This piece closes the front of a camera housing and holds its window, at 0.6 MPa of sea pressure and 0.9 MPa on test.

Datum: the front end of the housing tube, 120 mm outside. From there its bore is 114.4 mm for 10.4 mm, then narrows to 113 mm at a depth of 13 and stays so to 30. Three countersunk holes for M4 stand 7 mm behind the end, 120° apart.

The window is a disc 100 x 15 mm, and the camera needs 70 mm of clear view. In front, a retaining ring with a 90 mm bore bears 14 mm ahead of the datum; its six M4 screws lie on a 110 mm circle, and each of the tube's three holes is midway between two of them.

The joint must seal without relying on tight screws, and come apart for new seals without damage to the tube. One a year.

The sea pushes the flange home with 0.6 × π/4 × 113² = 6 kN, so the screws only have to hold it on deck. I make it a plug, 28 mm deep and 112.8 mm across, with two grooves for 3 mm O-rings squeezed by 20%. They lie beyond the screw holes and in the 113 mm land. A 14 mm rim rests on the tube's end.

The window sits flush in a seat 100.8 mm wide and 15 mm deep, over a face groove with a third O-ring. The opening behind it is 80 mm, and the plug's inner end is bored to 103 mm to save weight.

Two radial seals grip hard, so two slots under the rim, midway between the ring's screws, take a lever. Aluminium 6061 is turned for the round faces, then milled for slots and threads. Anodising protects it from the sea.

The part in build123d (millimetres):

```python
"""Port flange. Its outer face is z = 0 and its plug points toward -z, so the end of the housing tube, the brief's datum, is at z = -14."""

from math import hypot, radians, tan
from build123d import *

LEAD_IN = 0.5
PITCH = {2: 0.4, 3: 0.5, 4: 0.7, 5: 0.8, 6: 1}  # ISO coarse threads
DRILL_POINT = 118
HOUSING_D = 120
RIM_T = 14
PLUG_D = 112.8
PLUG_L = 28
STEP_D = 114.2
STEP_L = 10
PLUG_GROOVES, GROOVE_W, GROOVE_D = (13, 20), 3.6, 108.2  # O-rings 108 x 3
SKIRT_BORE = 103
SKIRT_L = 16
PRY_D, PRY_H, PRY_Z, PRY_DEPTH, PRY_ANGLE = 25, 4, -RIM_T - 1, 6, 120  # two slots under the rim, to lever the flange out of the tube
LOCK_SCREWS = 3
LOCK_AT = 7
LOCK_THREAD = 8.2
WINDOW_T = 15
WINDOW_SEAT = 100.8
WINDOW_CLEAR = 80
FACE_GROOVE, FACE_GROOVE_DEPTH = (86, 94), 2.3  # O-ring 87 x 3
YOKE_SCREWS = 6
YOKE_CIRCLE = 110
YOKE_THREAD = 9


def rod(d, z0, z1, mode=Mode.ADD):
    """A cylinder on the z axis of each current location."""
    with Locations((0, 0, (z0 + z1) / 2)):
        Cylinder(d / 2, abs(z1 - z0), mode=mode)


def bore(d, z0, z1):
    rod(d, z0, z1, Mode.SUBTRACT)


def ring(inner, outer, z0, z1, mode=Mode.ADD):
    with BuildSketch(Plane.XY.offset(z0)) as face:
        Circle(outer / 2)
        Circle(inner / 2, mode=Mode.SUBTRACT)
    extrude(face.sketch, z1 - z0, mode=mode)


def rims(part, *where):
    """The circular edges round the z axis at each (diameter, z)."""
    circles = [e for e in part.edges().filter_by(GeomType.CIRCLE) if hypot(e.arc_center.X, e.arc_center.Y) < 0.01]
    return [e for e in circles for d, z in where if abs(2 * e.radius - d) < 0.01 and abs(e.arc_center.Z - z) < 0.01]


def point(d):
    """Height of a drill's point."""
    return d / 2 / tan(radians(DRILL_POINT / 2))


def drilled(d, depth):
    """A blind hole down from each current location, ending in the drill's point."""
    bore(d, -depth, 0)
    with Locations((0, 0, -depth - point(d) / 2)):
        Cone(0, d / 2, point(d), mode=Mode.SUBTRACT)


def drill_depth(size, thread):
    """Depth of the tap drill for that length of thread."""
    return thread + 2.5 * PITCH[size]


def tapped(size, thread):
    """A blind tapped hole down from each current location."""
    bore(size, -thread, 0)
    drilled(size - PITCH[size], drill_depth(size, thread))


def facing(origin, z_dir, x_dir=None):
    return Plane(origin=origin, z_dir=z_dir, x_dir=x_dir).location


def radial(count, d, z):
    """Places spaced evenly round a cylinder, the first half a step from x, each with its z outward."""
    return [Rot(0, 0, 360 * (k + 0.5) / count) * facing((d / 2, 0, z), (1, 0, 0), (0, 0, 1)) for k in range(count)]


PLUG_END = -RIM_T - PLUG_L
PRY_SLOTS = [place.position for place in PolarLocations((HOUSING_D + PRY_D) / 2 - PRY_DEPTH, 2, start_angle=PRY_ANGLE)]


def housing_end():
    """The flange before it is bored for the window: rim, plug, O-ring grooves, pry slots and the lock screws' holes."""
    with BuildPart() as part:
        rod(HOUSING_D, -RIM_T, 0)
        rod(STEP_D, -RIM_T - STEP_L, -RIM_T)
        rod(PLUG_D, PLUG_END, -RIM_T)
        bore(SKIRT_BORE, PLUG_END, PLUG_END + SKIRT_L)
        chamfer(rims(part, (PLUG_D, PLUG_END)), 1)
        chamfer(rims(part, (HOUSING_D, 0), (HOUSING_D, -RIM_T), (SKIRT_BORE, PLUG_END)), LEAD_IN)
        for at in PLUG_GROOVES:
            ring(GROOVE_D, HOUSING_D, -RIM_T - at - GROOVE_W, -RIM_T - at, Mode.SUBTRACT)
        with Locations(*PRY_SLOTS):
            bore(PRY_D, PRY_Z, PRY_Z + PRY_H)
        with Locations(*radial(LOCK_SCREWS, STEP_D, -RIM_T - LOCK_AT)):
            tapped(4, LOCK_THREAD)
    return part.part


end = housing_end()
with BuildPart() as part:
    add(end)
    bore(WINDOW_CLEAR, PLUG_END, 0)
    bore(WINDOW_SEAT, -WINDOW_T, 0)
    chamfer(rims(part, (WINDOW_SEAT, 0)), LEAD_IN)
    ring(*FACE_GROOVE, -WINDOW_T - FACE_GROOVE_DEPTH, -WINDOW_T, Mode.SUBTRACT)
    with PolarLocations(YOKE_CIRCLE / 2, YOKE_SCREWS, start_angle=30):
        tapped(4, YOKE_THREAD)

result = part.part
```
